- The car-side half of a toy's wheel. With an outer plate it traps nine free rollers, and it takes the drive from the axle. 400,000 a year.
- Datum: wheel axis and middle plane; z toward the car.
- Rollers: 10 mm across, 19.2 long, centres at radius 20, every 40° from +x. Their axes lean 43°, the car-side end toward +y. Ball ends 2.4 mm, centres 10.8 from the middle. Tread radius 25.
- Outer plate meets this one at z 4. It has a 7.1 mm hole 1.1 deep, a 2.1 mm hole at x -9.5, pilots for 1.7 mm screws at radius 8.3 (0, 120, 240°), and a gate stub at x -11.8.
- Axle: hexagon 6.5 across flats from z 5.1; a 2 mm screw enters its end through this plate.
- Car's housing: z 13.3.
- 10 mN·m; 25 N at the tread; falls.

This plate carries both drive and rollers, so it is stiffened round the axle. It is moulded in tough ABS.

The hexagon socket is 6.62 mm across flats and 7.9 mm deep, up to z 13.0, which leaves 0.3 mm to the housing. Six ribs run from its boss to the rim, 5.5 mm high falling to 1.5, and back the 1.1 mm web.

Nine lobes hold blind seats of 2.6 mm for the ball ends. The seats flare by 7°, so they leave the mould straight and lead the balls in. The lobes stay about 0.65 mm inside the tread, so only rollers touch the floor.

A 7 mm pilot centres the outer plate. A 2 mm dowel, 3.5 mm long, turns it to the right angle before the balls reach their seats; otherwise nine loose rollers would have to be lined up by eye.

A dimple 0.5 mm deep clears the outer plate's gate stub.

CAD program (CadQuery, mm):

```python
"""Inner plate B."""

import math
import cadquery as cq

TRACK = 90
RIB = 1.1
DRAFT = 0.6
PLAY = 0.1
CLEAR = 1.9
GATE_SINK = 0.5
GATE_NOTCH_W = 2.4
ROLLERS, ROLLER_CIRCLE, ROLLER_SLANT = 9, 20, 43
ROLLER_L = 19.2
ROLLER_R = 5
ROLLER_PLAY = 0.25
SPINDLE_SWELL = 0.1  # more room at each end of a roller, for its nylon spindle grows in damp air
TRUNNION_D = 2.4
TRUNNION_AT = 10.8
SEAT_FLARE = 7
PLATE_FACE, PLATE_EDGE_R, PLATE_EDGE_Z = 12.5, 20, 7
LOBE_R, LOBE_INSET, LOBE_BLEND = 3.7, 0.4, 1.5  # the lobes stay 0.65 inside the rollers' tread
RIM_CORES = [(16.9, -15.5, 3.4, 10), (16.6, 6.5, 3.4, 9.3)]  # under and between the lobes: radius, angle, diameter, top
PLATE_PILOT_D, HEX_BOSS_D = 7, 9.6
DOWEL_AT, DOWEL_D, DOWEL_L = (-9.5, 0), 2, 3.5  # it clocks the plates before the trunnions meet their seats
PLATE_GATE_AT, DIMPLE_D = (-11.8, 0), 1.8  # the outer plate's gate, and the inner plate's room for its vestige
WEB_RIBS, WEB_RIB_HIGH = 6, (5.5, 1.5)  # behind the inner plate's web: their height at the boss and at the rim
RECESS_R = 13.7  # in the inner plate, facing the car's housing
WEB_Z, WEB = -4, 1.1  # the plates meet at z = -WEB_Z; the web's thickness
PLATE_SCREWS = [(8.3 * math.cos(math.radians(a)), 8.3 * math.sin(math.radians(a))) for a in (0, 120, 240)]
HEX_AF = 6.5
AXLE_SCREW_D = 2
COLLAR = [(25.3, 11.9), (31.7, 13.2)]  # the end of the car's housing: distance from the car's middle along the axle, radius

ROLLER_SEAT = cq.Location((ROLLER_CIRCLE, 0, 0), (1, 0, 0), ROLLER_SLANT)


def polar(r, angle):
    return r * math.cos(math.radians(angle)), r * math.sin(math.radians(angle))


def lean(height, draft=DRAFT):
    return abs(height) * math.tan(math.radians(draft))


def peg(at, d, z0, z1, draft=DRAFT):
    """A round boss or core pin, d across at z0, that widens toward z1 by the draft."""
    cone = cq.Solid.makeCone(
        d / 2, d / 2 + lean(z1 - z0, draft), abs(z1 - z0), cq.Vector(*at, z0), cq.Vector(0, 0, z1 - z0)
    )
    return cq.Workplane(obj=cone)


def between(low, high):
    """The solid with flat faces between two polygons."""
    sides = [[a, b, d, c] for a, b, c, d in zip(low, low[1:] + low[:1], high, high[1:] + high[:1])]
    faces = [
        cq.Face.makeFromWires(cq.Wire.makePolygon([cq.Vector(*p) for p in corners], close=True))
        for corners in (low, high, *sides)
    ]
    return cq.Workplane(obj=cq.Solid.makeSolid(cq.Shell.makeShell(faces)))


def turned(*profile):
    """A solid of revolution about z from points (radius, z)."""
    return cq.Workplane("XZ").polyline(profile).close().revolve()


def round_the_wheel(body, count=ROLLERS):
    return cq.Workplane().newObject(
        [body.rotate((0, 0, 0), (0, 0, 1), k * 360 / count).val() for k in range(count)]
    )


def roller_room():
    """What one roller needs of a plate, open toward the wheel's middle."""
    end, r = ROLLER_L / 2 + SPINDLE_SWELL + ROLLER_PLAY, ROLLER_R + ROLLER_PLAY
    wide, narrow = r + 0.15, r - 0.45
    return (
        cq.Workplane(cq.Plane(ROLLER_SEAT))
        .moveTo(-wide, 0)
        .threePointArc((0, wide), (wide, 0))
        .lineTo(wide, -6)
        .lineTo(-wide, -6)
        .close()
        .workplane(offset=end)
        .moveTo(-narrow, 0)
        .threePointArc((0, narrow), (narrow, 0))
        .lineTo(narrow, -6)
        .lineTo(-narrow, -6)
        .close()
        .loft(ruled=True)
    )


def trunnion_seat():
    """A ball seat that flares along the pull, which leads the trunnion in; the other plate shuts the spindle in."""
    r, deep = TRUNNION_D / 2 + PLAY, 4
    lip = polar(r, SEAT_FLARE)
    spindle = cq.Workplane().circle(r - 0.02).extrude(-2).rotate((0, 0, 0), (1, 0, 0), ROLLER_SLANT)
    at = (ROLLER_SEAT * cq.Location((0, 0, TRUNNION_AT + SPINDLE_SWELL))).toTuple()[0]
    return (
        cq.Workplane("XZ")
        .moveTo(0, r)
        .threePointArc(polar(r, 45), lip)
        .lineTo(lip[0] + lean(deep, SEAT_FLARE), lip[1] - deep)
        .lineTo(0, lip[1] - deep)
        .close()
        .revolve()
        .union(spindle)
        .translate(at)
    )


def lobe():
    """The cap over a roller's end, with a tail that runs into the plate's face."""
    inset = cq.Location((-LOBE_INSET, 0, PLATE_EDGE_Z / math.cos(math.radians(ROLLER_SLANT))))
    tip = cq.Vector(*(ROLLER_SEAT * inset).toTuple()[0])
    tail = cq.Vector(*polar(14.2, math.degrees(math.atan2(tip.y, tip.x)) + 3), PLATE_FACE - 3.5)
    way = tail - tip
    down = way.cross(way.cross(cq.Vector(0, 0, 1)))
    return (
        cq.Workplane(cq.Plane(tip, down, down.cross(way)))
        .moveTo(0, -LOBE_R)
        .threePointArc(polar(LOBE_R, -45), (LOBE_R, 0))
        .tangentArcPoint((3, way.Length), relative=False)
        .lineTo(0, way.Length)
        .close()
        .revolve()
    )


def lobed_ring():
    """The rim that both plates share."""
    crown = cq.Edge.makeThreePointArc(
        cq.Vector(15, PLATE_FACE, 0), cq.Vector(18.2, 10.6, 0), cq.Vector(PLATE_EDGE_R, PLATE_EDGE_Z, 0)
    )
    foot = crown.arcCenter() + cq.Vector(*polar(crown.radius(), -46), 0)
    above = cq.Workplane(origin=(0, 0, PLATE_EDGE_Z)).box(80, 80, 20, centered=(True, True, False))
    cap = lobe()
    ring = (
        cq.Workplane("XZ")
        .moveTo(0, PLATE_FACE)
        .lineTo(15, PLATE_FACE)
        .threePointArc((18.2, 10.6), (foot.x, foot.y))
        .lineTo(0, foot.y)
        .close()
        .revolve()
        .union(round_the_wheel(cap))
        .edges("%BSPLINE")  # where the lobes meet the crown
        .fillet(LOBE_BLEND)
        .intersect(above)
        .union(round_the_wheel(cap.cut(above)))
        .cut(round_the_wheel(roller_room()))
        .cut(round_the_wheel(trunnion_seat()))
    )
    for r, angle, d, top in RIM_CORES:
        ring = ring.cut(round_the_wheel(peg(polar(r, angle), d, top, 3, 2)))
    return ring


def hexagon(flats, z):
    return [(*polar(flats / math.sqrt(3), 60 * k), z) for k in range(6)]


def spigot(at, d, root, tip, lead=0.3):
    """A locating peg, d across at its root, with a lead-in at its tip."""
    r, shoulder = d / 2 - lean(tip - root), tip - math.copysign(lead, tip - root)
    return turned((0, root), (d / 2, root), (r, shoulder), (r - lead, tip), (0, tip)).translate((*at, 0))


def make_inner_plate_a():
    """Its show face is +z, toward the car."""
    floor, mouth, corner = -WEB_Z + WEB, TRACK / 2 - COLLAR[1][0] - 0.3, (HEX_AF + 0.12) / math.sqrt(3)

    # a rib across x, thicker toward its root
    ends = list(zip((HEX_BOSS_D / 2 - 0.3, RECESS_R + 0.1), WEB_RIB_HIGH))
    outline = [*((r, floor + high) for r, high in ends), *((r, floor) for r, _ in ends[::-1])]
    top = floor + WEB_RIB_HIGH[0]
    rib = between(*[[(way * (RIB / 2 + lean(top - z)), y, z) for y, z in outline] for way in (-1, 1)])

    socket = between(
        hexagon(HEX_AF + 0.12, floor), hexagon(HEX_AF + 0.12 + 2 * lean(mouth - floor), mouth)
    )
    half = GATE_NOTCH_W / 2
    notch = (
        cq.Workplane("XZ")
        .polyline(
            [
                (-half, mouth - GATE_SINK),
                (half, mouth - GATE_SINK),
                (half + lean(GATE_SINK), mouth),
                (-half - lean(GATE_SINK), mouth),
            ]
        )
        .close()
        .extrude(-HEX_BOSS_D)
    )
    holes = (
        cq.Workplane()
        .circle(AXLE_SCREW_D / 2 + PLAY)
        .pushPoints(PLATE_SCREWS)
        .circle(CLEAR / 2)
        .extrude(floor)
    )

    return (
        lobed_ring()
        .union(turned((0, -WEB_Z), (14.5, -WEB_Z), (14.6, PLATE_EDGE_Z + 0.3), (0, PLATE_EDGE_Z + 0.3)))
        .cut(
            turned(
                (0, floor),
                (RECESS_R - 0.15, floor),
                (RECESS_R, PLATE_FACE - 0.4),
                (RECESS_R + 0.4, PLATE_FACE),
                (RECESS_R + 0.4, 13),
                (0, 13),
            )
        )
        .union(peg((0, 0), HEX_BOSS_D, mouth, floor))
        .union(spigot((0, 0), PLATE_PILOT_D, -WEB_Z, -WEB_Z - WEB))
        .union(spigot(DOWEL_AT, DOWEL_D, -WEB_Z, -WEB_Z - DOWEL_L, 0.5))
        .union(round_the_wheel(rib, WEB_RIBS))
        .cut(socket)
        .cut(
            turned(
                (0, mouth - 0.6),
                (corner - 0.6, mouth - 0.6),
                (corner + 0.05, mouth + 0.05),
                (0, mouth + 0.05),
            )
        )
        .cut(notch)
        .cut(peg(PLATE_GATE_AT, DIMPLE_D, GATE_SINK - WEB_Z, -WEB_Z))
        .cut(holes)
    )


def make_inner_plate_b():
    return make_inner_plate_a().mirror("XZ")


result = make_inner_plate_b()
```
